Right half of a plush dog's torso: it gives the body its form under 2 mm of glued plush and covers the gearbox.

- Datum: shoulder axis for lengths (plus toward the tail), table for heights, mid-plane for widths.
- Gearbox bosses, 4.6 mm across with 1.7 mm pilots, stand at (length, height, width): 19, 73, 26; 71.5, 52, 22; 21, 46, 26.
- Left shell: 2.0 mm sockets, 2.7 deep, on the mid-plane at -28.5, 56 and 57, 80.5.
- Battery box, 33.6 wide, shows through the underside from -14 to 68.
- Legs at 0 and 60, each 8.6 long, outer face 30.7 out and cored to two ribs 2.1 wide, swing 11.5° each way about axes 52 high. Their shaft caps reach 37.2 out.
- The tail, 17.2 across, leaves at 72, 79 high, leaning back 35°. The neck stays open above about 90.
- 70 N outward on a paw, 51 mm below its axis, must be stopped at the underside.
- 150,000 a year.

The skin needs a smooth, closed form to be glued to, and a moulded ABS shell 1.2 mm thick gives it at low weight. It parts on the mid-plane, and the back is slightly crowned so that the seam has draft.

The sides swell into haunches over the legs. A plain flank would lie only about 33 mm out inside at the leg axes, and the shaft caps at 37.2 mm would break through it.

The floor is 1.5 mm thick, with a window for the battery box and a 21 mm notch for each leg. At floor level a leg needs about 17.5 mm for its swing. The notch ends 0.4 mm outside the leg, so its edge is the stop. It takes 70 x 51.4/20.6 = 175 N. The leg bears on it with its two ribs, so that is 175/(1.5 x 2 x 2.1) = 28 MPa, below the 40 MPa or so at which ABS yields.

Three wells, 5 mm wide, sink the screw heads below the plush. Two 1.8 mm dowels line up the seam. Half of an 18 mm hole clears the tail.

CAD program (FreeCAD, mm):

```python
"""Right shell. The nose points to -y and the dog's right is -x; z is the height. The shoulder axis, from which the brief counts lengths, lies at y = -33."""

import math
import FreeCAD as App
import Part
from FreeCAD import Vector

PLUSH = 2
BODY_ROWS = [(27, 32, -53, 47, 3.2), (31, 34.5, -55, 50, 3.2), (37, 37, -58, 53.5, 3.1), (46, 38.5, -60, 56, 2.9), (57, 39, -62, 57, 2.7),
             (68, 38, -62, 54, 2.7), (77, 35, -62, 47, 2.7), (82.5, 30.5, -62.2, 37, 2.7), (85.5, 27, -62.4, 15, 2.55), (87, 25, -62.5, -8, 2.3),
             (90, 23.3, -62.7, -18, 2.15), (94, 23, -62.8, -20, 2.1), (99, 23, -62.8, -20, 2.1)]
BELLY_Z = 31
SPINE = 0.7
RUFF, RUFF_AT, RUFF_SIZE = 5, (0, -60, 56), (48, 40, 22)
HAUNCH, HAUNCH_SIZE = 10.5, (30, 33, 36)
TAIL_HOLE = 18
WALL, SHELL, DRAFT, RIB_DRAFT, LEAD_IN = 1.5, 1.2, 1, 0.6, 0.3
RUN = 0.2
SCREW_CLEAR = 2.5
WELL_D = 5
DOWEL_D, DOWEL, DOWEL_BOSS = 1.8, 2.5, 3.8
CRANK = (-33, 67)
LEVER = 15
WHEELBASE = 60
SHOULDER = (CRANK[0], CRANK[1] - LEVER)
HIP = (SHOULDER[0] + WHEELBASE, SHOULDER[1])
TAIL_Y = 39
TAIL_Z = 79
TAIL_LEAN = 35
TAIL_ROOT = App.Placement(Vector(0, TAIL_Y, TAIL_Z), App.Rotation(Vector(1, 0, 0), -TAIL_LEAN))
TAIL_RIB = 52
SHELL_SCREWS = [(-14, 73, 26), (38.5, TAIL_RIB, 22), (-12, 46, 26)]  # y, z and the x of the seat
SHELL_DOWELS = [(-61.5, 56), (24, 80.5)]
LEG_X = 23.7
LEG_DEPTH = 7
LEG_STOP, LEG_GAP = 0.4, 21  # a leg that is pushed outward meets the shell's floor after 0.4
SHELL_TOP = 89
BAY_Y = -7.5
BOX_WIDTH = 33.6
BOX_FRONT = -39.5


def even(rows, count):
    """Rows at even steps, on curves that pass through the given ones and never overshoot them."""
    steps = [math.hypot(b[0] - a[0], max(abs(v - u) for u, v in zip(a[1:4], b[1:4]))) for a, b in zip(rows, rows[1:])]
    rates = [[(v - u) / h for u, v in zip(a, b)] for a, b, h in zip(rows, rows[1:], steps)]
    slopes = [rates[0], *([2 * p * q / (p + q) if p * q > 0 else 0 for p, q in zip(a, b)] for a, b in zip(rates, rates[1:])), rates[-1]]
    out = []
    for i in range(count):
        s, k = i * sum(steps) / (count - 1), 0
        while k < len(steps) - 1 and s > steps[k]:
            s, k = s - steps[k], k + 1
        t, h = s / steps[k], steps[k]
        out.append([(1 + 2 * t) * (1 - t) ** 2 * a + t * (1 - t) ** 2 * h * p + t * t * (3 - 2 * t) * b + t * t * (t - 1) * h * q
                    for a, b, p, q in zip(rows[k], rows[k + 1], slopes[k], slopes[k + 1])])
    return out


def normals(grid):
    last = len(grid) - 1
    return [[(ring[(k + 1) % len(ring)] - ring[k - 1]).cross(grid[min(i + 1, last)][k] - grid[max(i - 1, 0)][k]).normalize()
             for k in range(len(ring))] for i, ring in enumerate(grid)]


def closed_spline(ring):
    curve = Part.BSplineCurve()
    curve.interpolate(Points=ring, PeriodicFlag=True, Parameters=[float(k) for k in range(len(ring) + 1)])
    return Part.Wire([curve.toShape()])


def pad(rows, depth=0, relief=None, around=48, count=24):
    """A smooth solid lofted through rows. relief(point, normal, bearing) sculpts it; depth gives the solid that lies so far under its surface."""
    bearings = [2 * math.pi * (k / around + 1 / 8) for k in range(around)]
    grid = []
    for z, half, front, rear, full in even(rows, count):
        reach = [(abs(math.cos(t)) ** full + abs(math.sin(t)) ** full) ** (-1 / full) for t in bearings]
        grid.append([Vector(half * r * math.cos(t), (front + rear) / 2 + (rear - front) / 2 * r * math.sin(t), z) for r, t in zip(reach, bearings)])
    if relief:
        grid = [[relief(p, n, t) for p, n, t in zip(ring, ways, bearings)] for ring, ways in zip(grid, normals(grid))]
    grid = [[p - n * depth for p, n in zip(ring, ways)] for ring, ways in zip(grid, normals(grid))]
    for end in (0, -1):
        level = sum(p.z for p in grid[end]) / around
        grid[end] = [Vector(p.x, p.y, level) for p in grid[end]]
    return Part.makeLoft([closed_spline(ring) for ring in grid], True, False, False, 8)


def swell(p, centre, size, blunt=1.7):
    """1 at the centre, fading to 0 on the ellipsoid of that size."""
    d = math.hypot(*((a - b) / c for a, b, c in zip(p, centre, size)))
    return math.cos(math.pi / 2 * min(d, 1) ** blunt) ** 2


def fade(value, start, end):
    t = min(max((value - start) / (end - start), 0), 1)
    return t * t * (3 - 2 * t)


def back_relief(p, n, bearing):
    """The back is slightly crowned, which also gives the shells their draft at the seam."""
    return p + Vector(0, 0, SPINE * (math.exp(-(p.x / 12) ** 2) - 0.5) * fade(n.z, 0.5, 0.9))


def shell_relief(p, n, bearing):
    side = math.copysign(1, p.x)
    haunches = max(swell(p, (side * BODY_ROWS[1][1], y, BELLY_Z), HAUNCH_SIZE) for y in (SHOULDER[0], HIP[0]))
    return back_relief(p, n, bearing) + n * (swell(p, RUFF_AT, RUFF_SIZE) * (RUFF - 0.8)) + Vector(side * HAUNCH * haunches, 0, 0)


def peg(at, d, start, end, draft=RIB_DRAFT):
    """A round post along x: d across at its end, and thicker by the draft toward its start."""
    root = d / 2 + abs(end - start) * math.tan(math.radians(draft))
    return Part.makeCone(root, d / 2, abs(end - start), Vector(start, *at), Vector(end - start, 0, 0))


def bore(at, d, start, end):
    return Part.makeCylinder(d / 2, abs(end - start), Vector(min(start, end), *at), Vector(1, 0, 0))


def dowel(at, d, length):
    """A locating pin that stands out from x = 0 toward -x, with a lead-in."""
    pin = bore(at, d, 0, -length)
    return pin.makeChamfer(LEAD_IN, [e for e in pin.Edges if e.BoundBox.XMax < -length / 2])


def prism(points, way):
    return Part.Face(Part.makePolygon(points + points[:1])).extrude(way)


def hem(x, z, way):
    """A point on a level edge of a left half shell, which leans by the draft: way is 1 under the shell and -1 on top of it."""
    return Vector(x, -100, z + way * x * math.tan(math.radians(DRAFT)))


def shell_pad(depth=0):
    """The shells lie right under the fur, and carry its ruff and haunches."""
    return pad(BODY_ROWS, PLUSH + depth, shell_relief, around=56, count=34)


def shell_floor(x, level):
    """A point so far above the underside of a shell's floor, which lies on the belly fur."""
    return hem(x, BELLY_Z - 0.4 + level, 1)


def shell_wells():
    return [peg(at, WELL_D, 46, seat + WALL) for *at, seat in SHELL_SCREWS]


def shell_notches():
    """What opens to the seam: the floor's window for the battery box, with a notch for each leg, and the hole for the tail."""
    box, stop, gap = BOX_WIDTH / 2 + RUN, LEG_X + LEG_DEPTH + LEG_STOP, LEG_GAP / 2
    front, (fore, hind) = BAY_Y + BOX_FRONT - RUN, (SHOULDER[0], HIP[0])
    outline = [(-1, front - 0.4), (box, front), (box, fore - gap - 0.3), (stop, fore - gap), (stop, fore + gap), (box, fore + gap + 0.3),
               (box, hind - gap - 0.3), (stop, hind - gap), (stop, hind + gap), (-1, hind + gap + 0.6)]
    window = prism([Vector(x, y, BELLY_Z - 2) for x, y in outline], Vector(0, 0, 5))
    tail = Part.makeCylinder(TAIL_HOLE / 2, 14, Vector(0, 0, -7))
    return [window, tail.transformed(TAIL_ROOT.toMatrix())]


def shell_half():
    length = Vector(0, 200, 0)
    room = shell_pad(SHELL).common(prism([shell_floor(-60, WALL), shell_floor(60, WALL), Vector(60, -100, 120), Vector(-60, -100, 120)], length))
    for *at, seat in SHELL_SCREWS:
        room = room.cut(peg(at, WELL_D + 2.4, 46, seat))
    # the dowel bosses run 1 past the seam, where they measure DOWEL_BOSS
    boss_end = DOWEL_BOSS - 2 * math.tan(math.radians(RIB_DRAFT))
    for at in SHELL_DOWELS:
        room = room.cut(peg(at, boss_end, 46, -1))

    shell = shell_pad().common(prism([shell_floor(0, 0), shell_floor(60, 0), hem(60, SHELL_TOP, -1), hem(0, SHELL_TOP, -1)], length))
    shell = shell.cut(room)
    for tool in shell_wells() + shell_notches():
        shell = shell.cut(tool)
    for *at, seat in SHELL_SCREWS:
        shell = shell.cut(bore(at, SCREW_CLEAR, seat, seat + WALL))
    return shell


shell = shell_half()
for at in SHELL_DOWELS:
    shell = shell.fuse(dowel(at, DOWEL_D, DOWEL))

result = shell.mirror(Vector(0, 0, 0), Vector(1, 0, 0))
Part.show(result)
```
